Four of these keep an actuator's piston from turning while it slides in its cylinder. Heights are radii from the cylinder's axis.
- Piston: radius 30, with a closed round-ended slot 10 mm wide and 22 long, its floor at 24.
- Cylinder: anodised aluminium, bore radius 31, keyway 10.2 wide with its floor at 33 and 0.5 mm corner radii.
- Torque: 1.9 N m on the set of four, reversing. Any one should bear it alone.
- Twist: less than 1° each way.
- Sliding: 250 mm/s, greased, two shifts a day.
- It must find its keyway when the piston is pushed in endways, and stay in its slot unaided.
- 6,000 a year.

The torque is only 60 N at the keyway's radius, so wear and noise decide, and acetal slides well on anodised aluminium. Moulding would suit 6,000 a year, but it needs draft, and both flanks have to fit along their whole height. I mill it from plate, cutting both flanks in one lap.

It is 10.08 by 22.08 mm, a 0.08 press in its slot that needs no screw. The same width leaves 0.12 in the keyway, or 0.11° of twist each way. The 8.7 height stops 0.3 short of the keyway's floor, so it bears only on its flanks. There it has about 12 x 1.8 mm of contact, and 60 N on one stopper alone gives under 3 MPa.

The round ends steer it into the keyway. A 0.3 mm chamfer at top and bottom starts it in its slot.

CAD program (CadQuery, mm):

```python
"""Rotation stopper. A key whose round nose finds the keyway. Its z points away from the actuator's axis, its x along it; z = 0 is the slot's floor, at radius 24."""

import cadquery as cq

EDGE = 0.3  # broken edge
KEYWAY_OUT = 33
SLOT_W = 10
SLOT_L = 22
SLOT_IN = 24
STOPPER_GRIP, STOPPER_PLAY = 0.08, 0.3  # in its slot, and to the keyway's floor
STOPPER_W, STOPPER_L = SLOT_W + STOPPER_GRIP, SLOT_L + STOPPER_GRIP
STOPPER_H = KEYWAY_OUT - STOPPER_PLAY - SLOT_IN


stopper = (
    cq.Workplane("XY")
    .slot2D(STOPPER_L, STOPPER_W)
    .extrude(STOPPER_H)
    .faces("|Z")
    .edges()
    .chamfer(EDGE)
)

result = stopper
```
